Where a robot's wrist head tilts on its cast-iron body, a 130 × 150 × 10 lip seal keeps oil in and water jets out, and it needs a running surface on the body's milled journal. That journal is 119.87 mm across and 33 mm long; from the shoulder at its root, the seal's lip runs 9 to 11 mm out, and the inner ring of a 120 mm bore ball bearing begins at 15 mm. The head swings up to 125° either way at 90°/s, the surface must also be oil-tight against the journal, and 150 are needed a year.

A lip that swings over the same arc for years would wear a groove into a milled iron journal. A separate ring gives it a hard track, and can be replaced without scrapping the body.

It is turned from 42CrMo4 hollow bar and hardened, then ground in the bore and on the track, to Ra 0.4 where the lip runs. Sliding speed is low: 65 mm × 1.57 rad/s = 0.1 m/s.

The outside is the seal's 130 mm and the bore 120 mm, which leaves a 5 mm wall. The bore is 0.13 mm larger than the journal. Retaining compound fills that gap, holds the ring and seals it, so the journal itself needs no grinding.

At 15 mm long, the sleeve fills the space between shoulder and bearing. Its 1 mm chamfers let the seal's lip slide on unhurt.

The model, in CadQuery:

```python
"""Wear sleeve. z runs outward along the tilt axis from the wrist's centre: the journal's shoulder is at z = 93, the bearing's inner ring begins at z = 108."""

import cadquery as cq

CHEEK_Y = 95
CARTRIDGE_Y = 126
HEAD_BEARING_BORE, HEAD_BEARING_W = 120, 16
HEAD_SEAL_BORE = 130

HEAD_BEARING_Y, WEAR_SLEEVE_Y = CARTRIDGE_Y - 2 - HEAD_BEARING_W, CHEEK_Y - 2

result = (
    cq.Workplane("XY", origin=(0, 0, WEAR_SLEEVE_Y))
    .circle(HEAD_SEAL_BORE / 2)
    .circle(HEAD_BEARING_BORE / 2)
    .extrude(HEAD_BEARING_Y - WEAR_SLEEVE_Y)
    .edges("%CIRCLE")
    .chamfer(1)
)
```
